A vacuum pump of up to 25 kg hangs from this flange under a coating chamber. It must fit machines in the field: 6 inch ASA, 279.4 mm across, with eight 20.6 mm holes on a 241.3 mm circle, placed so that the foreline direction falls midway between two holes.

The chamber's face is flat, so the seal has to sit on our side. It is an FKM O-ring, 209.14 mm inside with 3.53 mm cord, and it should be squeezed 20 to 28% when metal meets metal. The pump's casing comes up from below: a 304 tube, 202 mm outside and 198 mm inside, ending 11 mm under the sealing face. Its full bore must stay open for gas and for lifting out the jets.

Base pressure is 1e-8 mbar, so no gap at the casing joint may be open to the vacuum. Quantity: 300 a year.

The bolt pattern is given; what remains is the seal and the casing joint. The flange is cut from 304 plate, turned and drilled. Welding pulls a flange out of flat, so the sealing face and groove are finished after it.

The plate is 19 mm thick. A socket 8 mm deep and 202.4 mm across takes the casing from below. The bore is 200 mm, 2 mm more than the casing's, so it does not narrow the inlet and leaves 1 mm of the tube's end in view. The weld goes there, on the vacuum side, and closes the gap in the socket.

The groove is 2.7 mm deep, a squeeze of (3.53 - 2.7) / 3.53 = 24%. It is 4.6 mm wide, so the cord fills 9.8 / 12.4 = 79% of it and has room to spread. Its inner wall is 208.3 mm across, just inside the ring, and holds the ring against the air pressing inward.

The model, in build123d:

```python
"""Inlet flange."""

from build123d import *

UPPER_R = 101
FIT = 0.4  # play of a piece in its weld socket, across
EDGE = 0.5  # chamfer on turned edges
FINE_EDGE = 0.3  # chamfer at both ends of a flange's bolt holes, and on the lips of its seal groove
INLET = dict(d=279.4, t=19, bore=200, tube=2 * UPPER_R, socket=8, circle=241.3, holes=8, hole=20.6, groove=(208.3, 4.6, 2.7), ring=(209.14, 3.53))
UP = (Align.CENTER, Align.CENTER, Align.MIN)
DOWN = (Align.CENTER, Align.CENTER, Align.MAX)


def flange(d, t, bore, tube, socket, circle, holes, hole, groove, **_):
    """The sealing face lies on z = 0; the tube is welded in its socket from inside."""
    with BuildPart() as part:
        Cylinder(d / 2, t, align=DOWN)
        Hole(bore / 2)
        with Locations((0, 0, -t)):
            Cylinder((tube + FIT) / 2, socket, align=UP, mode=Mode.SUBTRACT)
        rims = part.edges().filter_by(GeomType.CIRCLE).group_by(Axis.Z)
        chamfer(rims[0] + rims[-1], EDGE)  # the socket's floor stays square for the weld
        with BuildSketch():
            Circle(groove[0] / 2 + groove[1])
            Circle(groove[0] / 2, mode=Mode.SUBTRACT)
        extrude(amount=-groove[2], mode=Mode.SUBTRACT)
        chamfer(part.edges(Select.LAST).group_by(Axis.Z)[-1], FINE_EDGE)
        with Locations(Plane.XY, (-Plane.XY).offset(t)), PolarLocations(circle / 2, holes, 180 / holes):
            CounterSinkHole(hole / 2, hole / 2 + FINE_EDGE, t / 2, counter_sink_angle=90)
    return part.part


result = flange(**INLET)
```
